A hot frame stands in the top of a plastic housing without touching it. The gap between them has to be closed against splashes, softly, because the frame is fixed to other parts and its height varies.

Common centre for all sizes: the housing has a recess of 181.4 x 123.4 mm, and in its floor an opening of 171.4 x 113.4 mm. The frame's border, 180 x 122 mm with 2 mm corners, lies above the recess. Its skirt, 170 x 112 mm with 2.2 mm corners, passes down through the opening. From the recess floor to the border is 3.5 mm; allow half a millimetre either way.

Expect up to 150 °C at the frame, and water and ethanol. Four M2.5 screws hold the frame down. We build 2,000 units a year.

The seal must follow a gap of 3 to 4 mm at high temperature, which suits closed-cell silicone sponge rated for 200 °C. I take 5 mm sheet. In the nominal gap it is squeezed by 1.5 mm, and at the widest still by 1 mm. A 3.5 mm sheet would only just touch at nominal and leak at 4 mm.

The ring is 180 x 122 mm outside and 170 x 112 mm inside, with the frame's own corner radii. It slips over the skirt, which locates it, and its outer edge lines up with the border. The section is 5 x 5 mm, so it does not tip over as it is squeezed.

About 2,520 mm² bears on the ledge. The sponge gives 25 kPa at a quarter of squeeze. In proportion, the 30% of the nominal gap gives 30 kPa, which is 76 N, or 19 N for each screw. At 3 mm the squeeze is 40%, which gives at least 40 kPa and 101 N, or 25 N for each screw. That is still little for M2.5.

A steel-rule die cuts it in one stroke.

CAD program (build123d, mm):

```python
"""Bezel seal. Seals the bezel's border to the housing, and takes up the difference in their heights"""

from build123d import *

BEZEL_L = 180
BEZEL_W = 122
BEZEL_R = 2
SEAL_T = 5
SKIRT_L, SKIRT_W = BEZEL_L - 2 * SEAL_T, BEZEL_W - 2 * SEAL_T  # stiffens the bezel and locates the seal
SKIRT_R = 2.2

with BuildPart() as seal:
    with BuildSketch():
        RectangleRounded(BEZEL_L, BEZEL_W, BEZEL_R)
        RectangleRounded(SKIRT_L, SKIRT_W, SKIRT_R, mode=Mode.SUBTRACT)
    extrude(amount=SEAL_T)

result = seal.part
```
